- Carries a spray head on a stalk that swings down from a drone's arm for work and up for transport.
- Datum: distances along the stalk from its pivot.
- Pivot end: a cast socket from 30 to 56 mm, tapering from 22.2 mm at its bottom to 22.7 mm at its mouth, made for bonding.
- Head end: the spray motor's body slips over, with a 22.1 mm bore from 186 to 206 mm. An M5 set screw comes in from one side at 196 mm and must lock the head against turning and sliding.
- Hose and cable run outside, tied on.
- Load: the 0.2 kg head is light. Someone leaning on its disc, 270 mm from the pivot, may push with 100 N.
- Pesticide, fertiliser and water.
- 6,000 a year.

Both neighbours fit round a 22 mm outside diameter and nothing runs inside, so a length of stock tube is enough. I choose 6061-T6 with a 1.5 mm wall, sawn to 176 mm and anodised against the chemicals.

The worst case is the hand, not the flight. 100 N on the disc acts 214 mm from the socket's mouth: 21.4 N·m over a section modulus of 464 mm³ gives 46 MPa, well below the alloy's yield of about 275 MPa.

The tube goes 26 mm deep into the socket, to its bottom, and 20 mm into the head, which fixes the length. One 5.2 mm hole, 10 mm from the end, lets the set screw pass through the wall. The screw then locks the head by shape; a point pressed on a thin wall would dent it and work loose. The hole is in one wall only and lies where the bending is small.

CAD program (FreeCAD, mm):

```python
"""Stalk tube. The pivot lies at x = 0 and the tube runs toward -x, so distances from the pivot are negative here."""

import FreeCAD as App
import Part
from FreeCAD import Vector

X = Vector(1, 0, 0)
Y = Vector(0, 1, 0)
STALK_D, STALK_WALL, STALK_FROM, STALK_TO = 22, 1.5, -206, -30
ATOMISER_X = -186
SET_SCREW_AT = 10
STALK_BORES = [(Vector(ATOMISER_X - SET_SCREW_AT, STALK_D / 2, 0), -Y, 5.2, 3)]  # at, along, d, depth


def drill(piece, bores):
    """Cuts a table of holes from the piece."""
    return piece.cut([Part.makeCylinder(d / 2, depth, at, along) for at, along, d, depth in bores])


def tube(d, wall, start, end):
    outer = Part.makeCylinder(d / 2, end - start, Vector(start, 0, 0), X)
    inner = Part.makeCylinder(d / 2 - wall, end - start, Vector(start, 0, 0), X)
    return outer.cut(inner)


stalk = tube(STALK_D, STALK_WALL, STALK_FROM, STALK_TO)
stalk = drill(stalk, STALK_BORES)

result = stalk
Part.show(result)
```
